Guests send the robot back by pressing a large button in a box under its right forearm. Your bracket hangs that box from a steel post.

Datum: the middle of the post's lower end; the post is 10 mm in diameter, upright, and you may weld to it. The box's back is upright and faces the robot's middle, 9 mm inboard of the post's axis. It has two M3 threads, 8 deep, 33 and 73 mm ahead of the post and 47 mm below its end. The box's top is 3 mm below the post's end, and its front part begins 17 mm ahead of the post. A 3 mm lead drops into the top, 57 mm ahead.

Someone will hit the button hard: 50 N, inboard, at the middle between the two screws. Dry rooms. We build 300 a year.

The push is what counts, because it acts 53 mm ahead of the post and 47 below it. It both bends and twists whatever joins the two.

I bend one piece of 3 mm steel into a small shelf, welded under the post, and a leg that hangs down behind the box. The shelf is 26 mm long and ends 16 mm ahead of the post, 1 short of the box, so the box's top stays open for the lead. The leg sweeps forward and down to the two screws, with at least 9 mm from the centres of their 3.4 mm holes to the edge.

The narrowest place is where the leg turns forward below the shelf, about 20 x 3 mm. There 50 N x 48 mm bends it with 80 MPa, and 50 N x 18 mm twists it with 16 MPa; together that is about 85 MPa, little over a third of the steel's yield. Laser cutting costs no tool for the odd outline. The edges are tumbled, as hands come near, and the bracket is zinc plated after welding.

The part in CadQuery (millimetres):

```python
"""Box bracket. Carries the return button; the foot of the right rear post is welded to it at the origin."""

import cadquery as cq

SIDES = (-1, 1)  # front screw, rear screw
CLEAR = {3: 3.4, 4: 4.5, 5: 5.5, 6: 6.6, 8: 9}  # ISO 273 clearance holes
POST_YS = (-205, -383)
POST_D = 10
BOX_Y = -258
BOX_FRONT = (12, 72, 88)
BOX_REAR = (18, 62, 76)
BOX_SCREWS = 40
BOX_BRACKET_T, BOX_EDGE = 3, 9  # sheet of its bracket, and the edge round its screws

BOX_FIXINGS = [(BOX_Y + way * BOX_SCREWS / 2 - POST_YS[0], -BOX_BRACKET_T - BOX_FRONT[2] / 2) for way in SIDES]  # y, z from the rear post's foot

t, back, (end, level) = BOX_BRACKET_T, BOX_REAR[0] / 2, BOX_FIXINGS[0]
neck, low = BOX_Y + BOX_FRONT[1] / 2 + 1 - POST_YS[0], level - BOX_EDGE

# Sheet bent with an inside radius of one thickness
sheet = (
    cq.Workplane("XZ")
    .polyline([(-POST_D, 0), (back + t, 0), (back + t, low), (back, low), (back, -t), (-POST_D, -t)])
    .close()
    .extrude(100, both=True)
)
sheet = sheet.edges(cq.selectors.NearestToPointSelector((back + t, 0, 0))).fillet(2 * t)
sheet = sheet.edges(cq.selectors.NearestToPointSelector((back, 0, -t))).fillet(t)

leg = (
    cq.Workplane("YZ")
    .polyline([
        (POST_D, 1),
        (neck, 1),
        (neck, -5 * t),
        (end - BOX_EDGE, level + BOX_EDGE),
        (end - BOX_EDGE, low),
        (BOX_FIXINGS[1][0] + BOX_EDGE, low),
        (POST_D, -5 * t),
    ])
    .close()
    .extrude(50, both=True)
    .edges("|X and (not >Z)")
    .fillet(4)
)
screws = cq.Workplane("YZ").pushPoints(BOX_FIXINGS).circle(CLEAR[3] / 2).extrude(50, both=True)

result = sheet.intersect(leg).cut(screws)
```
